An elastic skin will later lie on this hoop, just behind the head of a robot fish. The hoop also guides wires and leads. Datum: its middle on the spine; x aft, y right, z up, in mm.

- Body line: oval 84 high and 57 wide at x -4.5, 87 × 59 at x 4.5, centred at z -4.5.
- Spine: strip 1 thick and 17 high. Ears at x -4.5 to -0.5 reach z ±19.5, and the rib must stop on them. It slides on from the tail, over ears of ±18; epoxy then holds it against its own.
- On each face two 0.2 mm wires pass at z ±4.2 to ±4.4. They are bare and live, and pull when heated to about 70 °C. The outer pair must stay about 1 off the strip, pressing with a few newtons; the inner pair bows out to y 7.5 in swimming. Strands mustn't touch each other.
- Leads of 0.8: room for ten stacked upward from y -2.6, z -24.5; one at y 2.6, z 22.
- Dry use; 5 a year.

A thin hoop with struts, saddles and eyes inside would need supports in most prints. Sintered in PA12 and lying flat, it needs none, and it stays tough at a 2 mm wall. PA12 melts only near 180 °C, but under load it softens and creeps far below that, so the thin wires, at about 70 °C, may sink into their saddles. This is still untested: run a first rib with hot wires at full pull, then measure the grooves. Only 0.1 mm can go before a wire lies less than 1 mm off the strip.

Struts 3.6 mm thick run from the hoop to the spine, above and below. The slot is 1.3 mm wide for the 1 mm strip. It reaches z ±18.3, which lets the ±18 ears through, and ±19.6 over the front 4 mm, so the rib's own ears stop on 1.2 mm shoulders. A lead-in at the front helps it over the strip.

Saddles on both sides hold the outer wires 1.1 mm off the strip. Their crowned crests spare the wire a sharp edge. A 1.2 mm web between the strands reaches 8 mm out, past the 7.5 mm to which they bow in swimming. Two eyes, 1.6 mm wide, guide the leads. The hoop's outer rims are rounded to 0.5 mm for the skin.

The model, in FreeCAD:

```python
"""First rib."""

import FreeCAD as App
import Part
from FreeCAD import Vector

STRIP_T = 1
STRIP_H = 17
EAR_H, EAR_STEP = 11, 1.5  # the ears are lower from rib to rib, so that each rib slides on from the tail as far as its own
EAR_L = (7.5, 4)  # in ribs 2 and 4; and in ribs 1, 3 and 5, under which the strip bends on
SLOT_W = STRIP_T + 0.3
RIBS = {1: (104, 84, 87, 4.5), 2: (138, 90, 90, 4), 3: (176, 81, 77, 2), 4: (213, 63, 58, 1.5), 5: (252, 41, 36, 0.5)}
RIB_W, RIM_R = 9, 0.5
WALL = 2
SLIM = 0.68  # width over height of every section
STRUT_T = 3.6
SADDLE_H, SADDLE_CROWN, SADDLE_L, SADDLE_Z = 1.1, 0.15, 4, 6  # ribs 1, 3 and 5 keep the outer wire just off the backbone; any higher, they would cost stroke
DIVIDER_T, DIVIDER_Y = 1.2, 8  # a web on each saddle keeps the two slack strands apart
EYE_W, EYE_L, EYE_WALL = 1.6, 4, 1.2  # eyes in the ribs guide the muscles' leads clear of the hot wires
EYES = {  # rib, y and z of the lowest core, cores, foot that runs on into the hoop
    "first": (1, -2.6, -24.5, 10, 0), "second": (2, -5.8, -18.5, 6, 0), "third": (3, -2.6, -24.5, 6, 0), "fourth": (4, -15.8, -10, 2, 4),
    "loop": (1, 2.6, 22, 1, 0), "upper": (5, -8, 7.5, 1, 4), "lower": (5, -8, -8.5, 1, 4),
}
CORE_D = 0.8


def ear_top(n):
    return STRIP_H / 2 + EAR_H - (n - 1) * EAR_STEP


def centred_box(length, width, height, centre=Vector(0, 0, 0)):
    return Part.makeBox(length, width, height, centre - Vector(length, width, height) * 0.5)


def rounded_box(length, width, height, radius, axis, centre=Vector(0, 0, 0)):
    """Centred box with its edges along the axis rounded."""
    box = centred_box(length, width, height, centre)
    edges = [e for e in box.Edges if abs((e.Vertexes[1].Point - e.Vertexes[0].Point).dot(axis)) > 1e-6]
    return box.makeFillet(radius, edges)


def oval(rims, drop, wall=0):
    """Loft between the elliptical rims, set in by the wall."""
    wires = []
    for x, half in rims:
        top = Vector(x, 0, half - wall - drop)
        side = Vector(x, wall - SLIM * half, -drop)
        wires.append(Part.Wire(Part.Ellipse(top, side, Vector(x, 0, -drop)).toShape()))
    return Part.makeLoft(wires, True, False)


n = 1

_, front, rear, drop = RIBS[n]
rims = ((-RIB_W / 2, front / 2), (RIB_W / 2, rear / 2))
eyes = [(y, z + (cores - 1) * CORE_D / 2, EYE_W + (cores - 1) * CORE_D, foot) for rib, y, z, cores, foot in EYES.values() if rib == n]

room = oval(rims, drop, WALL)
for y, z, height, foot in eyes:  # blocks for the eyes
    room = room.cut(rounded_box(EYE_L, EYE_W + 2 * EYE_WALL + foot, height + 2 * EYE_WALL, EYE_WALL, Vector(1, 0, 0), Vector(0, y - foot / 2, z)))

# hoop
rib = oval(rims, drop)
rib = rib.makeFillet(RIM_R, [e for e in rib.Edges if e.BoundBox.XLength < RIM_R])
rib = rib.cut(room)

# struts above and below the backbone
points = [Vector(x, -STRUT_T / 2, way * (half - WALL / 2) - drop) for way in (-1, 1) for x, half in rims[::-way]]
struts = Part.Face(Part.makePolygon(points + points[:1])).extrude(Vector(0, STRUT_T, 0))
struts = struts.cut(centred_box(RIB_W, STRUT_T, 2 * SADDLE_Z))

# a crowned saddle on each side
crest = STRIP_T / 2 + SADDLE_H
end, edge = SADDLE_L / 2, crest - SADDLE_CROWN
a, b = Vector(-end, -edge, -SADDLE_Z), Vector(end, -edge, -SADDLE_Z)
c, d = Vector(end, edge, -SADDLE_Z), Vector(-end, edge, -SADDLE_Z)
profile = Part.Wire([
    Part.Arc(a, Vector(0, -crest, -SADDLE_Z), b).toShape(),
    Part.LineSegment(b, c).toShape(),
    Part.Arc(c, Vector(0, crest, -SADDLE_Z), d).toShape(),
    Part.LineSegment(d, a).toShape(),
])
saddles = Part.Face(profile).extrude(Vector(0, 0, 2 * SADDLE_Z))

# dividers
dividers = rounded_box(SADDLE_L, 2 * DIVIDER_Y, DIVIDER_T, 1.5, Vector(0, 0, 1))

rib = rib.fuse(struts).removeSplitter()
rib = rib.fuse(saddles).removeSplitter()
rib = rib.fuse(dividers).removeSplitter()

# the slot passes the next rib's ears, and its shoulders stop on this one's
rib = rib.cut(centred_box(RIB_W, SLOT_W, 2 * ear_top(n + 1) + 0.6))
rib = rib.cut(centred_box(EAR_L[n % 2], SLOT_W, 2 * ear_top(n) + 0.2, Vector((EAR_L[n % 2] - RIB_W) / 2, 0, 0)))

# lead-in at its front
bottom = -ear_top(n) - 0.1
points = [
    Vector(-RIB_W / 2, -SLOT_W / 2 - 0.3, bottom),
    Vector(SLOT_W / 2 + 0.3 - RIB_W / 2, 0, bottom),
    Vector(-RIB_W / 2, SLOT_W / 2 + 0.3, bottom),
]
rib = rib.cut(Part.Face(Part.makePolygon(points + points[:1])).extrude(Vector(0, 0, -2 * bottom)))

for y, z, height, _ in eyes:  # eyes
    rib = rib.cut(rounded_box(EYE_L, EYE_W, height, EYE_W / 4, Vector(1, 0, 0), Vector(0, y, z)))

result = rib.removeSplitter()
Part.show(result)
```
